Inside a forging gripper, a piston at the cool end must pull and push a wedge about 245 mm further forward. Take the front face of the piston's washer as datum. Behind it lie 12.7 mm of washers, piston and cap to be clamped, then an M8 nut 6.8 mm high. With the gripper open, 12 mm bushes sit at 12 to 24 mm and at 203 to 218 mm, with a rubber lip seal just ahead of the first; that seal is slid on from the rear. The wedge has a slot 10.2 mm wide whose floor lies at 244.9 mm, and an M6 screw enters through it from the front. Pull reaches 1,940 N, the stroke is 17.5 mm at 60 mm/s, and the front end may reach 200 °C. The wedge must not turn on the rod. Make 300 a year.

I make it in one piece, so no joint has to pass the bushes or the seal. C45 bright bar is turned at both ends, centreless ground and hard chromed to 11.94 mm for the seal and bushes.

The rear stud is M8 and 21 mm long, which takes the 12.7 mm stack and the nut with 1.5 mm over. Only its last 10 mm are threaded, so the piston sits on plain shank. Behind the bearing surface a short cone rises from 10.9 mm to full size over 1.5 mm, to open the seal's lip without cutting it.

At the front, two flats 10 mm apart and 5 mm long form a tang. It enters the wedge's slot and stops the two turning while screw or nut is tightened. The end face bears on the slot's floor, and an M6 thread 12 mm deep takes the pull. At 1,940 N the M6 section carries 97 MPa and the M8 about 53 MPa.

The model, in CadQuery:

```python
"""Piston rod."""

import cadquery as cq

M6, M8 = (6, 1), (8, 1.25)
TAP_DRILL = {M6: 5}
PISTON_WEB = 7.5
BARREL_L = 54
SPIGOT_L = 6
BUMPER_T = 3
BUMPER_SEAT = 1.5
FLANGE_T = 13
PISTON_L = 19.5
ROD_D, ROD_PLAY, ROD_TAP = 12, 0.06, 12
STUD_L = 21
WASHER_T = 1.6
TUBE_END = 225
RING_L = 9
NECK_L = 35
WEDGE_Z = 21
TANG_W = 10
TANG_L = 5
TANG_SLOT_DEPTH = 4
TANG_LEAD = 1.2
BARREL_AT = FLANGE_T
NOSE_AT = BARREL_AT + BARREL_L
BUMPER_AT = NOSE_AT - SPIGOT_L - (BUMPER_T - BUMPER_SEAT)
PISTON_AT = BUMPER_AT - PISTON_L
SPRING_AT = PISTON_AT + PISTON_WEB
ROD_AT = SPRING_AT + WASHER_T
HEAD_AT = TUBE_END + RING_L + NECK_L
WEDGE_AT = HEAD_AT + WEDGE_Z
ROD_L = WEDGE_AT + TANG_SLOT_DEPTH - ROD_AT


def drill_depth(thread, depth):
    return depth + 3 * thread[1]


def root_d(thread):
    """A diameter just under an outside thread's root, for its chamfer and relief."""
    return round(thread[0] - 1.4 * thread[1], 1)


STUD_D = M8[0]
ROD_FIT_D = ROD_D - ROD_PLAY
PISTON_ROD_OUTSIDE = [(root_d(M8), -STUD_L), (STUD_D, 1 - STUD_L), (STUD_D, 0), (ROD_FIT_D - 1, 0), (ROD_FIT_D, 1.5),
                      (ROD_FIT_D, ROD_L - TANG_LEAD), (ROD_FIT_D - 2 * TANG_LEAD, ROD_L)]

rod = (
    cq.Workplane("XZ")
    .polyline([(d / 2, z) for d, z in [(0, -STUD_L), *PISTON_ROD_OUTSIDE, (0, ROD_L)]])
    .close()
    .revolve(360, (0, 0, 0), (0, 1, 0))
    .faces(">Z")
    .workplane(origin=(0, 0, ROD_L))
    .pushPoints([(side * (TANG_W + ROD_D) / 2, 0) for side in (1, -1)])
    .rect(ROD_D, ROD_D)
    .cutBlind(-TANG_L)
    .faces(">Z")
    .workplane(origin=(0, 0, ROD_L))
    .cboreHole(TAP_DRILL[M6], M6[0], ROD_TAP, drill_depth(M6, ROD_TAP))
)

result = rod
```
